Seven thin knives and the tubes that space them are threaded on three rods between two end plates. Your part is the rod.

- Knives and tubes have 6 mm bores. The knives stand at a 22 mm pitch about the middle.
- The stack is 264 mm long. It must be clamped tight between the plates, because its length sets the knives' spacing.
- The plates are 2 mm thick and have 4.5 mm holes on the rod's axis. M4 × 10 screws enter from outside.
- In a jam each knife pushes on each rod with 10 N, square to it.
- The frame is washed daily, and comes apart when knives are changed.

Make 4,500 a year.

What matters here is that the screws squeeze the stack and not the rod. So the rod is 263 mm long, 1 mm shorter than the stack. The plates then bear on the end tubes before they can touch the rod.

Its diameter is 5.8 mm, which slides through the 6 mm bores with 0.2 mm to spare. For a jam, take the rod as held at the plates: 35 × 132 − 10 × (22 + 44 + 66) = 3,300 N mm. Over 19 mm³ this is about 172 MPa, below the yield of stainless 303, even without help from the clamped tubes.

That steel also suits daily washing, and cuts cleanly. The rod is faced to length, and each end is tapped M4, 10 mm deep. A 10 mm screw reaches about 7.5 mm into it, past plate and gap.

Chamfers of 0.3 mm let it start through the knives' holes without catching. Both ends are alike, so it can't go in the wrong way round.

The model, in build123d:

```python
"""Tie rod."""

from build123d import *

HIGH = (Align.CENTER, Align.CENTER, Align.MAX)
PITCH = {3: 0.5, 4: 0.7, 5: 0.8, 6: 1}  # metric coarse threads
Z = Vector(0, 0, 1)
TIE_D = 5.8
TIE_THREAD_L = 10
PLATE_X = 132


def facing(point, way, x_dir=None):
    """The place of a part whose z points that way."""
    return Location(Plane(origin=point, z_dir=way, x_dir=x_dir))


def tapped_hole(d, length):
    """A blind thread at the builder's locations, with the drilled hole under it."""
    Cylinder(d / 2, length, align=HIGH, mode=Mode.SUBTRACT)
    Cylinder((d - PITCH[d]) / 2, length + 3 * PITCH[d], align=HIGH, mode=Mode.SUBTRACT)


TIE_HALF = PLATE_X - 0.5
d = TIE_D
half = TIE_HALF
end_d = TIE_D
end = TIE_HALF
thread_l = TIE_THREAD_L
lead = 0.3

with BuildPart() as rod:
    with BuildSketch(Plane.XZ):
        shoulder = [(d / 2, half - 0.2), (d / 2 - 0.2, half)] if d - end_d > 1.5 else [(d / 2, half)]
        stepped = [*shoulder, (end_d / 2, half)] if end_d < d else []
        half_outline = [*stepped, (end_d / 2, end - lead), (end_d / 2 - lead, end), (0, end)]
        Polygon(*[(r, -z) for r, z in half_outline[::-1]], *half_outline, align=None)
    revolve(axis=Axis.Z)
    if thread_l:
        with Locations(facing((0, 0, end), Z), facing((0, 0, -end), -Z)):
            tapped_hole(4, thread_l)

result = rod.part
```
